Air for a fog blower enters a robot's body through an opening high in each side wall. Design the grille for it; 100 a year.

The opening is 290 mm long. From its sill to the underside of the roof hatch is 54 mm. The hatch rests on the grille and is held by two M4 screws from above, 125 mm to each side of the middle and 12.5 mm behind the grille's outer face. The body is 3 mm ABS. Beyond the ends of the opening its inner face lies about 3 mm behind the grille's outer face and leans in 1 degree.

A foam pad, 6 mm thick, sits behind the openings. It must come out inwards, without tools, for washing. Each grille passes about 40 m³ of dusty air an hour, and straw should stay out.

One piece has to be grille, filter frame and hatch support, so I print it in PA12 by laser sintering and paint it. A mould for 100 a year would need slides for the upright screw holes.

It measures 289 × 54 mm, or 321 mm long over its tabs, and is 18 mm deep. Three rows of five openings, each 51 × 12.7 mm, give 9,700 mm². At 40 m³/h the air passes at 1.1 m/s, slow enough to leave most straw outside. The bars are 4 mm high between rows and 6 mm wide between columns.

Behind the 6 mm front a pocket 12 mm deep takes the foam pad, which is wedged in and pulled out from inside.

Two 10 mm bosses at the top hold threaded inserts for the hatch screws. They hang into the pocket, so the pad's upper edge needs a notch for each, 12 mm wide and 10 mm deep. At each end a tab reaches 15.5 mm past the opening, with its face leaning 1 degree like the wall, to be bonded to the inside of the body.

The part in OpenSCAD (millimetres):

```openscad
// Grille. x = 0 is its outer face, z = 0 its lower edge.

$fn = 96;
eps = 0.01;

SIDES = [1, -1];  // the two signs, for paired features

SKIN = 3;
ROOF_X = 220;
ROOF_Z = 655;
BODY_DRAFT = 1;
HATCH_Y = [112, 402];
GRILLE_Z = 598;
GRILLE_ROWS = 3;
GRILLE_COLUMNS = 5;
BODY_MIDDLE = (HATCH_Y[0] + HATCH_Y[1]) / 2;  // the hatch and the grille are centred here, along the body
HATCH_SCREWS = [for (s = SIDES) [ROOF_X - 12, BODY_MIDDLE + s * 125]];  // the two on the grille's side

GRILLE_L = HATCH_Y[1] - HATCH_Y[0] - 1;
GRILLE_H = ROOF_Z - SKIN - GRILLE_Z;

y = GRILLE_L / 2;
bar = 4;
wide = (GRILLE_L - bar) / GRILLE_COLUMNS;
high = (GRILLE_H - bar) / GRILLE_ROWS;
wall = [for (z = [4, GRILLE_H - 10]) [tan(BODY_DRAFT) * (ROOF_Z - GRILLE_Z - z) - 0.5 - SKIN, z]];
seats = [for (p = HATCH_SCREWS) [p[0] - ROOF_X - 0.5, p[1] - BODY_MIDDLE]];

module frame() {
    difference() {
        translate([-18, -y, 0])
            cube([18, GRILLE_L, GRILLE_H]);
        translate([-18 - eps, -(y - bar), SKIN])
            cube([12 + eps, 2 * (y - bar), GRILLE_H - 2 * SKIN]);
        for (row = [0 : GRILLE_ROWS - 1], column = [0 : GRILLE_COLUMNS - 1])
            translate([
                0,
                (column - (GRILLE_COLUMNS - 1) / 2) * wide,
                GRILLE_H / 2 + (row - (GRILLE_ROWS - 1) / 2) * high
            ])
                cube([14, wide - bar - 2, high - bar], center = true);
    }
}

module tab() {
    rotate([90, 0, 0])
        linear_extrude(17, center = true)
            polygon([wall[0], wall[1], [-8, wall[1][1]], [-8, wall[0][1]]]);
}

difference() {
    union() {
        frame();
        for (s = SIDES)  // tabs, bonded to the inside of the body
            translate([0, s * (y + 7.5), 0])
                tab();
        for (p = seats)
            translate([p[0], p[1], GRILLE_H - 11])
                cylinder(d = 10, h = 11);
    }
    for (p = seats)
        translate([p[0], p[1], GRILLE_H - 11 - eps])
            cylinder(d = 5, h = 11 + 2 * eps);
}
```
